Our lifter's main beam is an 80 mm square steel tube with 6 mm walls, welded shut and held at −90 kPa. Near each end a 20 mm thick steel bar lies on its top face and pulls up on it with about 17 kN, through one M12 × 35 screw in a 13 mm hole. Design the piece in the beam that receives this screw. You may have the beam drilled to suit.

The beam must stay airtight. During assembly, close-fitting sleeves slide along it past this spot, so nothing may stand proud of its faces. The bar is bent, so its hole can land a little off its nominal place. We need 200 a year.

A thread in the top wall alone would put all 17 kN into 6 mm of steel. I run the boss through the whole beam, 80 mm long, and weld it to both walls so that they share the pull. It is turned from S235, which welds easily.

At 23.8 mm diameter it leaves 5.9 mm of steel round the M12 thread: 17 kN over 332 mm² is 51 MPa. Both ends have a 2 mm chamfer, so the weld lies in a groove and can be dressed flush for the sleeves.

The screw reaches 15 mm below the bar. The thread is 20 mm deep and the drill goes 25 mm, so the hole stays blind and the beam stays tight. The hole is made after welding, spotted through the bar, so that it matches wherever the bend has put it.

The part in CadQuery (millimetres):

```python
"""Brace boss. It runs through the beam, so that both walls share the 17 kN in the brace's bolt."""

from math import radians, tan
import cadquery as cq

M12_D = 12
M12_CORE = 10.2
DRILL_POINT = 118
BEAM_H = 80
BOSS_D = 23.8
BOSS_BEVEL = 2
BOSS_TAP = 20
BOSS_DRILL = 25


def drilled(d, depth):
    point = d / 2 / tan(radians(DRILL_POINT / 2))
    return (
        cq.Workplane("XZ")
        .polyline([(0, 0), (0, -depth - point), (d / 2, -depth), (d / 2, 0)])
        .close()
        .revolve(360, (0, 0), (0, 1))
    )


def tapped(d, core, depth, drill_depth):
    bore = cq.Workplane("XY").circle(d / 2).extrude(-depth)
    return drilled(core, drill_depth).union(bore)


length = BEAM_H

boss = (
    cq.Workplane("XY")
    .circle(BOSS_D / 2)
    .extrude(-length)
    .faces("|Z")
    .edges()
    .chamfer(BOSS_BEVEL)
    .cut(tapped(M12_D, M12_CORE, BOSS_TAP, BOSS_DRILL))
)

result = boss
```
